A round camera rides beside the head of a robot's arm and watches the gripper. This part holds it out from the head's side plate.

- Camera: a plain barrel 64 mm in diameter, 0.6 kg. Its axis runs forward, parallel to the plate.
- Datum: the plate's outer face, level with the camera's axis. The axis is 68 mm out from there.
- The plate is 8 mm thick. It has two 5.5 mm holes, 13 mm above and below the datum, for M5 × 16 screws from inside.
- The camera must turn and slide for setting, then stay put. Its barrel must not be drilled or marked.
- Knocks of 10 g in any direction.
- It is used outdoors, and 40 are needed a year.

To leave the barrel unmarked and adjustable, the clamp is a split ring, bored 64 mm with a 5 mm wall. One M4 screw across a 5 mm slot closes it. The slot points down, away from the arm that joins ring to plate, so the ring can flex.

Ring and arm are one piece, milled from 12 mm aluminium 6061. The M5 threads in the foot set that thickness: it leaves 3.5 mm of metal on each side of them. They are 10 mm deep, and the screws enter by 8 mm.

The four inside corners where the arm and the M4 screw's two lugs meet the ring have a radius of 3 mm, as an end mill cannot cut them sharp. The radius ends 0.7 mm short of the screw's 7 mm head, which still leaves it a flat seat.

The arm is 40 mm high, to take both screws 26 mm apart. A 10 g knock gives 0.6 × 98 × 68 mm = 4.0 N m at the foot. In the weaker direction that is about 4 MPa in the solid arm, so stiffness and threads decide the sizes, not strength.

CAD program (FreeCAD, mm):

```python
"""Camera clamp. The origin is on the camera's axis, midway through the ring's 12 mm; the plate's outer face is at x = -68, y points up and z backward."""

import FreeCAD as App
import Part
from FreeCAD import Vector

RIGHT = Vector(1, 0, 0)
LEFT = Vector(-1, 0, 0)
UP = Vector(0, 0, 1)
PITCH = {3: 0.5, 4: 0.7, 5: 0.8, 6: 1, 8: 1.25, 10: 1.5, 12: 1.5, 16: 1.5, 20: 1.5, 22: 1.5, 40: 1.5}  # 12 to 20 and 40: gland threads, EN 60423; 22: panel switches
CLEAR = {3: 3.4, 4: 4.5, 5: 5.5, 6: 6.6, 8: 9, 10: 11}
HEAD_W = 56
HEAD_CHEEK_T = 8
CLAMP_SCREWS = [(170, 42), (170, 68)]
ROUND_CAMERA_AT = (104, 20, 55)
ROUND_CAMERA_D = 64


def upright_edges(shape):
    return [e for e in shape.Edges if abs(e.tangentAt(e.FirstParameter).z) > 0.99]


def drill(shape, points, d, depth, along=UP):
    return shape.cut([Part.makeCylinder(d / 2, depth, Vector(*p), along) for p in points])


def tap(shape, points, d, depth, along=UP):
    """Blind threads; the tap drill goes three pitches deeper."""
    shape = drill(shape, points, d, depth, along)
    return drill(shape, points, d - PITCH[d], depth + 3 * PITCH[d], along)


def make_camera_clamp():
    foot, r = HEAD_W / 2 + HEAD_CHEEK_T - ROUND_CAMERA_AT[0], ROUND_CAMERA_D / 2
    ring = Part.makeCylinder(r + 5, 12, Vector(0, 0, -6))
    arm = Part.makeBox(-foot, 40, 12, Vector(foot, -20, -6))
    lugs = Part.makeBox(20, r + 16, 12, Vector(-10, -r - 16, -6))
    lugs = lugs.makeFillet(2, [e for e in upright_edges(lugs) if e.CenterOfMass.y < -r])
    clamp = ring.multiFuse([arm, lugs]).removeSplitter()
    clamp = clamp.makeFillet(3, [e for e in upright_edges(clamp) if abs(e.CenterOfMass.x) < r and e.CenterOfMass.y > -r - 5])  # for the end mill, where arm and lugs meet the ring
    clamp = drill(clamp, [(0, 0, -6)], ROUND_CAMERA_D, 12)
    clamp = clamp.cut(Part.makeBox(5, r + 16, 12, Vector(-2.5, -r - 16, -6)))
    clamp = drill(clamp, [(0, -r - 10, 0)], CLEAR[4], 10, RIGHT)
    clamp = drill(clamp, [(0, -r - 10, 0)], 4, 10, LEFT)
    clamp = tap(clamp, [(foot, z - ROUND_CAMERA_AT[2], 0) for _, z in CLAMP_SCREWS], 5, 10, RIGHT)
    return clamp.removeSplitter()


result = make_camera_clamp()
Part.show(result)
```
